- A turning shield between a lidar's drive housing and the cradle it turns. It keeps spray and grit off the shaft's lip seal.
- Datum: the shaft's front shoulder.
- The shaft is 35 mm across behind the shoulder. Ahead of it runs a pilot of 17.96 mm, which also centres the cradle.
- The cradle's flat back, 44 mm wide, is clamped to the shoulder through this part by four M3 screws at 45 degrees on a 27.5 mm circle. A 3 mm dowel on the same circle, at the top, clocks cradle to shaft.
- The fixed housing's front face is 76 mm across and lies 4.5 mm behind the datum. Four screws sit in it on a 67 mm circle, in 6 mm counterbores, their heads 2.5 mm below the face. Nothing may rub.
- It turns at up to 60 rpm with about 1 kg overhanging ahead of it.
- Outdoor damp and dust; 40 a year.

The disc sits inside the joint that carries the lidar, so its middle must be flat, parallel and hard. Plastic would creep under the screws. I turn it from 6061-T6 and anodise it.

The clamped web is 2.5 mm thick. An 18 mm bore centres it on the shaft's pilot. The dowel passes through a 3.4 mm clearance hole, so it locates only the cradle on the shaft and the disc can't fight it.

Outside, the disc is 72 mm across and 6 mm deep, hollowed from behind to leave a rim 4 mm wide. The rim reaches back to 1 mm from the housing. Spray has to pass that narrow gap before it meets the seal, and nothing touches. The housing's four counterbores break the gap, though: they reach from 30.5 to 36.5 mm out, right across under the rim, and leave 3.5 mm open over each screw head. They must be filled flush with silicone before the disc goes on. The hollow also saves mass and clears the end of the 35 mm shaft. A 3 mm bevel finishes the front edge.

The part in CadQuery (millimetres):

```python
"""Nose disc. z = 0 is the rim's rear face and z runs forward; the datum, the shaft's shoulder, lies at z = 3.5. y points up."""

import math
import cadquery as cq

M3_CLEAR = 3.4
PILOT_D = 18
HUB_R = 13.75
HUB_SCREWS = [(HUB_R * math.cos(a), HUB_R * math.sin(a)) for a in map(math.radians, (45, 135, 225, 315))]
HUB_DOWEL_AT = (0, HUB_R)
DISC_D = 72
DISC_THICK = 6
DISC_WEB = 2.5
DISC_RIM = 4


def half_section(profile):
    """The (radius, z) profile of a round piece, ready to revolve about z."""
    return cq.Workplane("XZ").polyline(profile).close()


DISC_OUTSIDE = [(DISC_D / 2 - 0.3, 0), (DISC_D / 2, 0.3), (DISC_D / 2, DISC_THICK - 3), (DISC_D / 2 - 3, DISC_THICK)]
DISC_HOLLOW = DISC_THICK - DISC_WEB
DISC_INSIDE = [(PILOT_D / 2, DISC_THICK), (PILOT_D / 2, DISC_HOLLOW + 0.5), (PILOT_D / 2 + 0.5, DISC_HOLLOW), (DISC_D / 2 - DISC_RIM, DISC_HOLLOW), (DISC_D / 2 - DISC_RIM, 0)]

disc = half_section(DISC_OUTSIDE + DISC_INSIDE).revolve(360, (0, 0, 0), (0, 1, 0))
holes = cq.Workplane("XY").pushPoints(HUB_SCREWS + [HUB_DOWEL_AT]).circle(M3_CLEAR / 2).extrude(DISC_THICK)

result = disc.cut(holes)
```
